A machine's rear door is 1.2 mm painted steel sheet with a bow handle outside. The handle's pull has to be spread over the sheet from inside.

- Handle: two M5 threads 100 mm apart, 10 mm deep, reached through the sheet by M5 x 10 screws.
- A 20 mm frame tube runs along the door's edge. Its near side is 31 mm from the handle's centre line, and nothing else is near.
- A magnetic catch lets go at about 41 N on the handle. Careless users may jerk with 200 N.
- It is fitted after the door is painted and stays in sight when the door is open.
- At least 6 mm of thread must engage.
- Needed: 240 a year.

A jerk of 200 N would reach the 1.2 mm sheet through two M5 heads of 9.5 mm. A backing plate spreads that pull over 42 x 116 mm.

The thread sets its thickness. A 10 mm screw through 1.2 mm of door and 2 mm of plate leaves 6.8 mm in the handle, where 3 mm of plate would leave only 5.8. Half its width is 21 mm, which stays 10 mm clear of the frame tube. The 5.5 mm holes lie 8 mm from the ends.

It goes on after painting and is seen, so I take stainless 304, which needs no coating. It is laser-cut with 3 mm corners and tumbled to take the edge off. There are no bends.

The model, in build123d:

```python
"""Handle plate."""

from build123d import *

CLEAR = {3: 3.4, 4: 4.5, 5: 5.5, 6: 6.6, 8: 9.0}
HANDLE_HOLES = 100
HANDLE_PLATE = (42, 116, 2)
WAYS = {"+X": (1, 0, 0), "-X": (-1, 0, 0), "+Y": (0, 1, 0), "-Y": (0, -1, 0), "+Z": (0, 0, 1), "-Z": (0, 0, -1)}
DOWN = (Align.CENTER, Align.CENTER, Align.MAX)
CUT = Mode.SUBTRACT


def on(face, level, spot=(0, 0)):
    """A place on the face that looks that way, z pointing out of it; spot holds the other two coordinates."""
    axis, point = "XYZ".index(face[1]), list(spot)
    point.insert(axis, level)
    return Location(Plane(tuple(point), x_dir=WAYS["+X" if axis else "+Y"], z_dir=WAYS[face]))


def about(size, middle=0):
    return middle - size / 2, middle + size / 2


def drilled(face, level, spots, d, depth):
    with Locations(*[on(face, level, spot) for spot in spots]):
        Cylinder(d / 2, depth, align=DOWN, mode=CUT)


def rounded(size, radius, place, height, mode=Mode.ADD):
    """A rectangle with round corners, raised or sunk from a place."""
    with BuildSketch(Plane(place)) as outline:
        RectangleRounded(*size, radius)
    extrude(outline.sketch, height, mode=mode)


with BuildPart() as piece:
    rounded(HANDLE_PLATE[:2], 3, Pos(), HANDLE_PLATE[2])
    drilled("-Z", 0, [(0, y) for y in about(HANDLE_HOLES)], CLEAR[5], HANDLE_PLATE[2])

result = piece.part
```
